Between a drone's flat fuselage deck and the curved underside of its wing there is a gap on the right side, which this piece must fill under the wing bolts and close against the airstream. Taking x to the right from the centre line, y aft from the wing's leading edge and z up from the deck: two M5 bolts stand at x = 118 mm, y = 50 and 225 mm, where the wing's underside (NACA 3412, 317 mm chord, nose 2° up) is 28 mm above the deck; a side web starts at x = 137 mm and rises 10 mm, and the outer skin ends at x = 139 mm. Each bolt is tightened to about 1 kN and must hold 118 N of lift; we need four a year.

The top has to follow an aerofoil at an angle while the bottom is flat. Printed PA12 gives that shape directly, with no fixture for four pieces a year.

Two round posts, 18 mm across with 5.5 mm bores, take the bolts. The clamped ring is 231 mm², so 1 kN presses it with 4.3 MPa, which is low for nylon. The 118 N of lift does not open a joint clamped that hard.

A 2 mm wall along the outer side fills the height between deck and wing over nearly the whole chord. It stands 0.3 mm inside the side web. From 10.5 mm above the deck up to the wing it is 3.9 mm thick and reaches out over the web to x = 138.6 mm. A wall of 2 mm all the way up would end at x = 136.7 mm and leave a slit of 2.3 mm to the outer skin's edge, and air would pass through it under the skin and over the side web into the fuselage. A bead of sealant, laid once the skin is on, closes the last 0.4 mm. A rib 4 mm thick ties each post to it, so the posts brace the wall. A foot 15 mm wide and 2 mm thick gives the glue a face on the deck. The top is cut to the wing's own section with 0.05 mm to spare.

CAD program (CadQuery, mm):

```python
"""Right wing seat, built as the left one and mirrored.

Here x points to the left, so the part lies at negative x; the wing's leading edge is at y = -150 and the deck's top at z = -39.
"""

import math
import cadquery as cq

CLEAR = {3: 3.4, 4: 4.5, 5: 5.5}  # clearance holes
REAR_DECK_Y = (175, 255.3)
WEB_X = 137
WEB_TOP = -29
FLANK_X = 139  # the outer skin ends here
SEAM = 0.2  # gap on each side of a seam
DECK_Z = -39
WING_BOLT_X = 118
WING_BOLT_YS = (-100, 75)
WING_LE, WING_Z, INCIDENCE = -150, 2, 2
WING = cq.Location((0, WING_LE, WING_Z), (1, 0, 0), -INCIDENCE)  # wing frame: y along the chord from the leading edge
BOOM_X = 635
CHORDS = [(0, 322), (BOOM_X, 294)]  # station, chord
WING_FOIL = (0.12, 0.03, 0.9)  # NACA 3412, and what each face gains at the trailing edge


def block(x, y, z):
    """A box between two values on each axis."""
    return cq.Workplane("XY", origin=(x[0], y[0], z[0])).box(x[1] - x[0], y[1] - y[0], z[1] - z[0], centered=False)


ALL = (-2000, 2000)


def chord_at(x):
    (x0, c0), (x1, c1) = CHORDS
    return c0 + (c1 - c0) * (x - x0) / (x1 - x0)


def foil_z(y, chord, side):
    """Height of the upper (side 1) or lower (-1) face of a NACA four-digit section."""
    thick, camber, edge = WING_FOIL
    u = min(max(y / chord, 0), 1)
    mean = camber * (1 - ((u - 0.4) / (0.4 if u < 0.4 else 0.6)) ** 2)
    half = 5 * thick * (0.2969 * math.sqrt(u) - 0.126 * u - 0.3516 * u ** 2 + 0.2843 * u ** 3 - 0.1015 * u ** 4)
    return chord * (mean + side * half) + side * edge * u


def foil_face(x, chord, side, inset):
    """The curve of one face from the leading edge to the trailing edge, drawn in by inset."""
    points = [cq.Vector(x, inset, 0)]
    for k in range(1, 17):
        y = chord * (1 - math.cos(k * math.pi / 32))
        slope = (foil_z(y, chord, side) - foil_z(y - 0.01, chord, side)) / 0.01
        normal = cq.Vector(0, slope * (k < 16), -1).normalized()
        points.append(cq.Vector(x, y, foil_z(y, chord, side)) + normal * (side * inset))
    return cq.Edge.makeSpline(points, parameters=[float(k) for k in range(17)])


def foil(x, inset=0.0):
    upper, lower = (foil_face(x, chord_at(x), side, inset) for side in (1, -1))
    return cq.Wire.assembleEdges([upper, cq.Edge.makeLine(upper.endPoint(), lower.endPoint()), lower])


def wing_form(x0, x1, inset=0.0):
    return cq.Solid.makeLoft([foil(x, inset) for x in (x0, x1)], True)


def make_left_wing_seat():
    ys, bolts = (WING_LE + 2, REAR_DECK_Y[0] - 6), [(WING_BOLT_X, y) for y in WING_BOLT_YS]
    deck = cq.Workplane("XY", origin=(0, 0, DECK_Z))

    seat = block((WEB_X - 2.3, WEB_X - 0.3), ys, (DECK_Z, -3))  # outer wall, from the deck up to the wing
    # reaches over the web to the outer skin's edge, where sealant closes the seam
    seat = seat.union(block((WEB_X - 1, FLANK_X - 2 * SEAM), ys, (WEB_TOP + 0.5, -3)))
    seat = seat.union(block((WEB_X - 16, WEB_X - 1), ys, (DECK_Z, DECK_Z + 2)))
    seat = seat.union(deck.pushPoints(bolts).circle(9).extrude(36))
    for x, y in bolts:
        seat = seat.union(block((x, WEB_X - 1), (y - 2, y + 2), (DECK_Z, -3)))

    seat = seat.cut(cq.Workplane(obj=wing_form(90, 150, inset=-0.05).moved(WING)))
    seat = seat.cut(cq.Workplane(obj=block(ALL, ALL, (0, 50)).val().moved(WING)))
    return seat.cut(deck.pushPoints(bolts).circle(CLEAR[5] / 2).extrude(-DECK_Z))


part = make_left_wing_seat()

result = part.mirror("YZ")
```
